Design the pinion for a small brushed motor, 9,500 rpm and 0.0035 N m at stall. Distances are from the motor's front face, along its shaft.

The shaft is 2 mm, knurled, and ends at 9.5. The pinion drives an acetal crown gear of 26 teeth with its axis at 15.15, crossing at right angles. That gear's teeth lie between 8.15 and 9.0, their tips 1.7 and their roots 2.75 below the motor's axis. We want 3.25 to 1, module 0.5, 20 degrees.

Keep between 2 and 12 from the motor's face. On the side away from the crown, another gear passes 3.1 from the axis. Assembly workers fit 40,000 a year and shouldn't have to gauge the depth. The box is greased.

A ratio of 3.25 on 26 teeth means 8 teeth, few enough to be undercut at normal proportions. A profile shift of +0.45 thickens their roots. The tip diameter becomes 5.25, which leaves 0.125 to the crown's roots and 0.47 to the gear passing on the other side.

Nylon, injection moulded, suits two needs. It runs well against the acetal crown, and it tolerates being stretched onto the shaft. The bore is 1.92, so the press fit stretches it by 4%, with 0.62 of wall left between the teeth, and 0.32 at the very mouth, where the lead-in widens the bore.

The bore is blind, 4.5 deep under an end 0.8 thick. Pressing stops when the shaft meets that end, so depth needs no gauge. The teeth then lie from 5.0 to 10.3 and cover the crown's ring with more than 1 mm to spare on each side. A 0.3 lead-in starts the shaft straight.

The part in build123d (millimetres):

```python
"""Pinion, from its closed end: z = 0 lies 10.3 from the motor's front face, and +Z points back to the motor."""

import math
from build123d import *

UP = (Align.CENTER, Align.CENTER, Align.MIN)
LEAD_IN = 0.3  # at the mouth of each bore
MODULE, PRESSURE_ANGLE = 0.5, 20
TOOTH = (1, 1.45, 0.16)  # addendum, dedendum and thinning for backlash, in modules
PINION_TOOTH = (0.8, 1.25, 0.08)
PINION_TEETH = 8
PINION_SHIFT = 0.45
PINION_SEAT, PINION_CAP, PINION_GRIP = 4.5, 0.8, 0.08  # the motor's shaft is pressed in until it meets the closed end
MOTOR_SHAFT_D = 2


def polar(radius, angle):
    return radius * math.cos(angle), radius * math.sin(angle)


def mouths(part, z, d):
    """The full circles of that diameter at that height."""
    return [edge for edge in part.edges().filter_by(GeomType.CIRCLE) if edge.is_closed and abs(edge.arc_center.Z - z) < 0.01 and abs(2 * edge.radius - d) < 0.1]


def half_tooth(radius, teeth, module, shift, thinning):
    """Half the angle that an involute tooth takes up at that radius."""
    pressure = math.radians(PRESSURE_ANGLE)
    at = math.acos(min(module * teeth / 2 * math.cos(pressure) / radius, 1))
    return (math.pi / 2 + 2 * shift * math.tan(pressure) - thinning) / teeth + math.tan(pressure) - pressure - math.tan(at) + at


def gear_outline(teeth, module, shift, gap_at=None, form=TOOTH):
    """An involute wheel with a tooth on +X, or with a gap at the angle given."""
    pitch, (addendum, dedendum, thinning) = module * teeth / 2, form
    root, tip = pitch - module * (dedendum - shift), pitch + module * (addendum + shift)
    foot = max(pitch * math.cos(math.radians(PRESSURE_ANGLE)), root + 0.1 * module)
    flank = [(r, half_tooth(r, teeth, module, shift, thinning)) for r in (foot, (2 * foot + tip) / 3, tip)]
    step = 2 * math.pi / teeth
    start = 0 if gap_at is None else math.radians(gap_at) + step / 2
    edges = []
    for k in range(teeth):
        a = start + k * step
        rise, fall = ([Vector(polar(r, a + way * half)) for r, half in flank] for way in (-1, 1))
        gap = [fall[0], Vector(polar(root, a + flank[0][1])), Vector(polar(root, a + step - flank[0][1])), Vector(polar(foot, a + step - flank[0][1]))]
        edges += [Edge.make_three_point_arc(*rise), Edge.make_line(rise[2], fall[2]), Edge.make_three_point_arc(*fall[::-1]), *(Edge.make_line(p, q) for p, q in zip(gap, gap[1:]))]
    return Face(Wire(edges))


with BuildPart() as pinion:
    extrude(gear_outline(PINION_TEETH, MODULE, PINION_SHIFT, form=PINION_TOOTH), PINION_CAP + PINION_SEAT, dir=(0, 0, 1))
    with Locations((0, 0, PINION_CAP)):
        Cylinder((MOTOR_SHAFT_D - PINION_GRIP) / 2, PINION_SEAT, align=UP, mode=Mode.SUBTRACT)  # pressed on the knurl of the motor's shaft
    chamfer(mouths(pinion, PINION_CAP + PINION_SEAT, MOTOR_SHAFT_D - PINION_GRIP), LEAD_IN)

result = pinion.part
```
